- Hangs a 2.7 kg cylindrical unit on a wall, upright.
- It lies on a flat on the unit's back, 25.4 mm wide and 300 long. Datum: the flat's lower end and centreline.
- M3 threads in the flat: at 5 (±7 mm), 30 (±9.5) and 295 (±9.5). The screw heads stand 1.65 mm off the strip, towards the wall.
- Two 5 mm wall screws, 312 mm apart, go in together as the unit drops 8 mm. The lower one enters at 15 and passes through to bear inside the unit. The upper one enters at 327 and is then tightened.
- Spanner work below twists the unit with up to 6 N m.
- The top may reach 60 mm above the flat.
- Dry room; 500 a year.

The upper wall screw lies beyond the unit, so the strip needs a tail, and the screw heads would hold that tail 1.65 mm off the wall. Tightening the screw would then bend it. So the tail is joggled back by 1.65 mm, at 10 degrees, starting 2 mm past the unit's end. It lies flat on the wall and can be clamped hard.

Laser-cut 304 sheet, 1.2 mm thick, polished, needs only those two shallow bends. The strip is 25 mm wide, just inside the flat, and 345 mm long, which puts its end 45 mm above the unit.

Both keyholes are alike: a 10 mm hole for the head and a 5.5 mm slot 8 mm upwards, so both screws engage in one drop. The six fixing holes are 3.4 mm for M3.

CAD program (FreeCAD, mm):

```python
"""Mounting strip, drawn lying down: y runs up the wall from the flat's lower end, z away from the wall.

The unit's flat lies at z = 1.2. The tail is joggled towards the wall, to the level of the screw heads, which stand on it.
"""

from math import cos, radians, sin, sqrt, tan
import FreeCAD as App
import Part
from FreeCAD import Vector

M3_CLEAR = 3.4
LENGTH = 300
STRIP_W, STRIP_T = 25, 1.2
STRIP_PAIRS = ((7, 5), (9.5, 30), (9.5, LENGTH - 5))  # x and y of its screws
KEYHOLE_L, HANG_D, HANG_HEAD = 8, 5.5, 10  # it hangs upright on two 5 mm wall screws at once
KEYHOLE_Y, HANG_Y = 15, LENGTH + 27  # the lower screw's head bears inside the housing, the upper one clamps the tail
TAIL, JOGGLE_Y, JOGGLE_ANGLE = 45, LENGTH + 2, 10
BUTTON_H = 1.65
JOGGLE_L = BUTTON_H / tan(radians(JOGGLE_ANGLE))
STRIP_SCREWS = [(side * x, y) for x, y in STRIP_PAIRS for side in (-1, 1)]


def keyhole():
    r = HANG_D / 2
    neck_y = sqrt((HANG_HEAD / 2) ** 2 - r ** 2)  # where the slot leaves the head's circle
    head = Part.Arc(Vector(-r, neck_y, 0), Vector(0, -HANG_HEAD / 2, 0), Vector(r, neck_y, 0))
    right = Part.LineSegment(Vector(r, neck_y, 0), Vector(r, KEYHOLE_L, 0))
    top = Part.Arc(Vector(r, KEYHOLE_L, 0), Vector(0, KEYHOLE_L + r, 0), Vector(-r, KEYHOLE_L, 0))
    left = Part.LineSegment(Vector(-r, KEYHOLE_L, 0), Vector(-r, neck_y, 0))
    return Part.Face(Part.Wire([g.toShape() for g in (head, right, top, left)]))


def strip_outline():
    bottom, height = -2 * BUTTON_H, 4 * BUTTON_H
    outline = Part.makeBox(STRIP_W, LENGTH + TAIL, height, Vector(-STRIP_W / 2, 0, bottom))
    outline = outline.makeFillet(1, [e for e in outline.Edges if e.BoundBox.ZLength > height / 2])
    holes = [Part.makeCylinder(M3_CLEAR / 2, height, Vector(x, y, bottom)) for x, y in STRIP_SCREWS]
    for y in (KEYHOLE_Y, HANG_Y):
        holes.append(keyhole().translated(Vector(0, y, bottom)).extrude(Vector(0, 0, height)))
    return outline.cut(holes)


high, low = STRIP_T / 2, STRIP_T / 2 - BUTTON_H
BEND_R = 1.5 * STRIP_T  # at mid-thickness
BEND_L = BEND_R * tan(radians(JOGGLE_ANGLE / 2))  # from a bend's corner to the end of its arc


def strip_side(offset):
    """One side of the strip's section, at this height above mid-thickness."""

    def bend(y, z, radius, angles):
        return [Vector(-STRIP_W, y + radius * cos(radians(a)), z + radius * sin(radians(a))) for a in angles]

    upper = bend(JOGGLE_Y - BEND_L, high - BEND_R, BEND_R + offset,
                 (90, 90 - JOGGLE_ANGLE / 2, 90 - JOGGLE_ANGLE))
    lower = bend(JOGGLE_Y + JOGGLE_L + BEND_L, low + BEND_R, BEND_R - offset,
                 (270 - JOGGLE_ANGLE, 270 - JOGGLE_ANGLE / 2, 270))
    return [
        Part.LineSegment(Vector(-STRIP_W, 0, high + offset), upper[0]).toShape(),
        Part.Arc(*upper).toShape(),
        Part.LineSegment(upper[2], lower[0]).toShape(),
        Part.Arc(*lower).toShape(),
        Part.LineSegment(lower[2], Vector(-STRIP_W, LENGTH + TAIL, low + offset)).toShape(),
    ]


start, end = [
    Part.makeLine(Vector(-STRIP_W, y, z - STRIP_T / 2), Vector(-STRIP_W, y, z + STRIP_T / 2))
    for y, z in ((0, high), (LENGTH + TAIL, low))
]
top, bottom = strip_side(STRIP_T / 2), strip_side(-STRIP_T / 2)
section = Part.Face(Part.Wire(top + [end] + bottom[::-1] + [start]))
strip = section.extrude(Vector(2 * STRIP_W, 0, 0))
strip = strip.common(strip_outline()).removeSplitter()

result = strip
Part.show(result)
```
